- Needed: 120 a year, four on each container carrier.
- Job: the floor of a hollow side wall, from a wheel arch to the vehicle's bowed end. It closes the wall below and lets water out.
- Datum: the middle of the wall's width at the foot of the arch; u outboard, v toward the vehicle's end.
- Sides: an inner wall at u = -131.5 and an outer skin at u = 131.5.
- End: the inside of a bowed wall of 3,992 mm radius, which it meets at v = 1,831 inboard and 1,734 outboard.
- Ribs of 12 to 15 mm stand on it at v = 449, 639, 729, 919, 1,262, 1,462 and 1,642. Each bay between them must drain and admit a wax lance.
- Under it: a lengthwise plate at u = 57 to 73, and cross plates at v = 539 to 549 and 1,637 to 1,647. Openings must miss them.
- Salt air; no access inside after welding.

The walls on both sides set the width at 263 mm. The far end is cut to the bowed wall's own 3,992 mm radius, so the weld there has an even gap. A laser follows that arc at no extra cost, and 6 mm of S355 welds well to the plates around it.

The seven ribs make eight bays, and water trapped in any of them would rust the wall from inside. Each bay therefore has a hole of its own, 25 mm wide, which drains it and takes the wax lance.

The holes lie on the middle line, a third of the way along each bay. In the narrowest bay, 90 mm between rib centres, that still leaves 11 mm or more to a rib. It also keeps every hole 13 mm or more from the cross plates underneath, and 44 mm from the lengthwise one. The plate is flat, so it turns over for the other side.

The model, in OpenSCAD:

```openscad
// End soffit.

$fn = 96;

LENGTH = 14700;  // over the bowed end walls; the bumpers stand beyond them
HALF_WIDTH = 1525;
AXLE_Y = 4375;
SEAT_40_Y = 5992;
SEAT_45_Y = 6770;
TWIN_Y = 140;
SEAT_YS = [SEAT_40_Y - TWIN_Y, SEAT_40_Y + TWIN_Y];  // cross beams that carry one long pad between them
SILL_Z = 1435;
GIRDER_END = 6945;
BEAM_W = 200;
BEAM_WALL = 10;
BULKHEAD_T = 10;
WALL_T = 6;
INNER_X = 1250;
// half lengths below and above, and the crown's height
ARCH_FOOT = 930;
ARCH_CROWN = 515;
ARCH_Z = 1680;
SOFFIT_X = (INNER_X + HALF_WIDTH) / 2;
SOFFIT_W = HALF_WIDTH - INNER_X - 2 * WALL_T;
SOFFIT_GAP = ARCH_FOOT + WALL_T * sin(atan2(ARCH_Z - SILL_Z, ARCH_FOOT - ARCH_CROWN));
BEAM_WALL_YS = [for (y = SEAT_YS, way = [-1, 1]) y + way * (BEAM_W - BEAM_WALL) / 2];
POCKET_END_Y = 6570;
RIB_YS = [each BEAM_WALL_YS, POCKET_END_Y, SEAT_45_Y, GIRDER_END + BULKHEAD_T / 2];  // in line with both walls of each cross beam, so that a casting always lands on one
DRAIN_D = 25;
END_R = 4000;
END_T = 8;
END_IN_R = END_R - END_T;
BOW_Y = LENGTH / 2 - END_R;
BOW_STEPS = 48;
eps = 0.1;

// y of the end wall's inside at x
function bow(x) = BOW_Y + sqrt(pow(END_IN_R, 2) - pow(x, 2));

inner = SOFFIT_X - SOFFIT_W / 2;
outer = SOFFIT_X + SOFFIT_W / 2;
start = AXLE_Y + SOFFIT_GAP;
ribs = [start, each RIB_YS, bow(outer)];
drains = [for (i = [0 : len(ribs) - 2]) round(ribs[i] + (ribs[i + 1] - ribs[i]) / 3)];

module blank() {
    polygon([
        [inner - SOFFIT_X, 0],
        [outer - SOFFIT_X, 0],
        for (i = [0 : BOW_STEPS])
            let (x = outer - i * SOFFIT_W / BOW_STEPS)
            [x - SOFFIT_X, bow(x) - start]
    ]);
}

difference() {
    translate([0, 0, -WALL_T / 2])
        linear_extrude(height = WALL_T)
            blank();
    for (y = drains)
        translate([0, y - start, -WALL_T / 2 - eps])
            cylinder(d = DRAIN_D, h = WALL_T + 2 * eps);
}
```
